Dealers' technicians reach a gas filter, a valve and mains relays through an opening in an instrument's rear wall. This door closes it. Positions are from the opening's centre, seen from behind.

- Opening: 160 x 100 mm in painted steel sheet, with M3 nuts at ±87 mm across and ±36 mm up.
- Free wall round it: 104 mm to each side, 64 mm up and down.
- Live parts lie behind: no finger may pass, and the door must be safe if a wire comes loose on it. It should come off with nothing attached.
- Cooling air for the valves enters through its lower half, at least 1,200 mm².
- It must not feed a fire.
- 200 a year.

A steel door would need an earth wire, which hangs on it whenever it is off. I make it of an insulator instead: 3 mm flame-retardant polycarbonate, routed from sheet, with no bends and no tooling.

At 188 x 112 mm it laps the opening by 14 mm at the sides, where the screws are, and by 6 mm above and below. The corners have a 6 mm radius. The four holes are 3.8 mm for M3, since plastic grows more than the steel it is screwed to.

For air there are 15 upright slots, 36 x 3 mm at 10 mm pitch, centred 26 mm below the middle. They give about 1,590 mm² and all lie within the opening. At 3 mm they are too narrow for a finger, and the 7 mm bars between them keep the sheet stiff.

The model, in FreeCAD:

```python
"""Service door, where it sits on the instrument: x from the instrument's middle, to the left as seen from behind, y to the rear from the door's inner face, z up from the bench. The opening's centre is at DOOR_AT (x, z)."""

import FreeCAD as App
import Part
from FreeCAD import Vector

HATCH_T = 3
AIR_SLOT, AIR_PITCH, AIR_ROWS = (36, 3), 10, [((-146, 58), 3), ((120, 58), 9), ((100, 190), 13), ((-120, 190), 9)]
DOOR_AT = (-30, 84)
DOOR_SIZE = (188, 112)
DOOR_SCREWS = [(DOOR_AT[0] + a * 87, DOOR_AT[1] + b * 36) for a in (-1, 1) for b in (-1, 1)]
REAR = Vector(0, 1, 0)


def holes(points, way, d, depth):
    return [Part.makeCylinder(d / 2, depth, p, way) for p in points]


def at_y(y, points):
    return [Vector(x, y, z) for x, z in points]


def air_slots(rows, y, t):
    """Rows ((x, z), count) of upright slots through a rear wall whose outer face lies at y."""
    r = AIR_SLOT[1] / 2
    half = AIR_SLOT[0] / 2 - r
    slots = []
    for (middle, z), count in rows:
        for k in range(count):
            x = middle + (k - (count - 1) / 2) * AIR_PITCH
            a, b, top, c, d, bottom = at_y(y - t, [
                (x + r, z - half), (x + r, z + half), (x, z + half + r),
                (x - r, z + half), (x - r, z - half), (x, z - half - r)])
            wire = Part.Wire([
                Part.LineSegment(a, b).toShape(),
                Part.Arc(b, top, c).toShape(),
                Part.LineSegment(c, d).toShape(),
                Part.Arc(d, bottom, a).toShape()])
            slots.append(Part.Face(wire).extrude(REAR * t))
    return slots


corner = Vector(DOOR_AT[0] - DOOR_SIZE[0] / 2, 0, DOOR_AT[1] - DOOR_SIZE[1] / 2)
part = Part.makeBox(DOOR_SIZE[0], HATCH_T, DOOR_SIZE[1], corner)
part = part.makeFillet(6, [e for e in part.Edges if e.BoundBox.YLength > HATCH_T / 2])
part = part.cut(holes(at_y(0, DOOR_SCREWS), REAR, 3.8, HATCH_T))
part = part.cut(air_slots([((DOOR_AT[0], AIR_ROWS[0][0][1]), 15)], HATCH_T, HATCH_T))

result = part
Part.show(result)
```
